A reduction gear for a micro servo turns on a fixed 1.0 mm steel pin at about 1,000 rpm, takes in up to 34 mN m and passes it on; 50,000 are needed a year. It rests on a nose 2.1 mm across, whose top is the datum; the surface round the nose lies at −0.6 and a thrust face above at +2.6. Both neighbours turn on one axis 5.35 mm away: the driver has 14 teeth of module 0.175, shift +0.6 and a 2.97 mm tip circle, and ends at +0.8, while the driven wheel has 38 teeth of module 0.23, shift −0.6 and an 8.94 mm tip circle, from +0.8 to +2.3, all at 25°.

Both neighbours share an axis, so this gear needs a wheel low down and a pinion directly above it. The wheel has 50 teeth and is 0.9 mm wide; the pinion has 9 teeth and is 1.9 mm long.

The pinion starts right at the wheel's face, where a hob couldn't run out. Metal injection moulding makes both in one piece, and the volume pays for the tool. The steel is case-hardened because the pinion's few small teeth carry about 33 N.

The wheel must stay under the driven wheel, yet the nose stands up in its way. A recess 2.4 mm wide and 0.5 deep lets it sit down over the nose. The 0.4 mm web left there sees only about 20 MPa in shear at the pinion's roots.

The bore is reamed to 1.015 mm, is 2.3 mm long and leaves 0.3 mm of steel under the pinion's roots. End play is 0.3 mm.

CAD program (FreeCAD, mm):

```python
"""Second gear. The nose that it rests on reaches up into the recess under its wheel.

z = 0 is the underside of the wheel, 0.5 below the top of the nose when the gear rests on it.
"""

import math
import FreeCAD as App
import Part
from FreeCAD import Vector


class Gear:
    def __init__(self, module, teeth, shift, tip_d, form_d, width, pressure_angle=25):
        self.module = module
        self.teeth = teeth
        self.shift = shift
        self.tip_d = tip_d
        self.form_d = form_d
        self.width = width
        self.pressure_angle = pressure_angle


ROOM = 0.1
SECOND_WHEEL = Gear(0.175, 50, -1.93, 8.43, 7.93, 0.9)
SECOND_PINION = Gear(0.23, 9, 0.3, 2.64, 1.84, 1.9)
BACKLASH = 0.015
RECESS_D = 2.4
RECESS_H = 0.5
BORE_PLAY = 0.015
REAR_PIN_D = 1


def polar(radius, angle):
    return Vector(radius * math.cos(angle), radius * math.sin(angle), 0)


def spline(points):
    curve = Part.BSplineCurve()
    curve.interpolate(points)
    return curve.toShape()


def toothed(gear):
    """The outline of an involute gear with fully rounded roots, with a tooth on +x."""
    alpha, pitch = math.radians(gear.pressure_angle), math.tau / gear.teeth
    pitch_r, form_r, tip_r = gear.module * gear.teeth / 2, gear.form_d / 2, gear.tip_d / 2
    base_r = pitch_r * math.cos(alpha)
    thickness = gear.module * (math.pi / 2 + 2 * gear.shift * math.tan(alpha)) - BACKLASH

    def roll(r):
        return math.acos(min(base_r / r, 1))

    def half_angle(r):
        return thickness / (2 * pitch_r) + math.tan(alpha) - alpha - math.tan(roll(r)) + roll(r)

    # The round of the root touches both flanks at form_r
    half_gap = pitch / 2 - half_angle(form_r)
    root_r = form_r * (math.cos(roll(form_r)) - math.sin(half_gap)) / math.cos(roll(form_r) + half_gap)
    start_r = max(base_r, form_r)
    radii = [form_r, *(start_r + (tip_r - start_r) * (k / 5) ** 1.5 for k in range(1, 6))]
    edges = []
    for middle in (k * pitch for k in range(gear.teeth)):
        rising, falling = ([polar(r, middle + side * half_angle(r)) for r in radii] for side in (-1, 1))
        edges += [
            spline(rising),
            Part.Arc(rising[-1], polar(tip_r, middle), falling[-1]).toShape(),
            spline(falling),
            Part.Arc(falling[0], polar(root_r, middle + pitch / 2), polar(form_r, middle + pitch - half_angle(form_r))).toShape(),
        ]
    return Part.Face(Part.Wire(edges))


def bore(d, start_z, end_z):
    """A gear's bore, chamfered at both ends."""
    r = d / 2
    points = [(0, start_z), (r + ROOM, start_z), (r, start_z + ROOM), (r, end_z - ROOM), (r + ROOM, end_z), (0, end_z), (0, start_z)]
    profile = Part.Face(Part.makePolygon([Vector(x, 0, z) for x, z in points]))
    return profile.revolve(Vector(0, 0, 0), Vector(0, 0, 1), 360)


wheel = toothed(SECOND_WHEEL).extrude(Vector(0, 0, SECOND_WHEEL.width))
pinion = toothed(SECOND_PINION).extrude(Vector(0, 0, SECOND_PINION.width))
pinion.translate(Vector(0, 0, SECOND_WHEEL.width))
gear = wheel.fuse(pinion)
gear = gear.cut(Part.makeCylinder(RECESS_D / 2, RECESS_H))
gear = gear.cut(bore(REAR_PIN_D + BORE_PLAY, RECESS_H, SECOND_WHEEL.width + SECOND_PINION.width))

result = gear
Part.show(result)
```
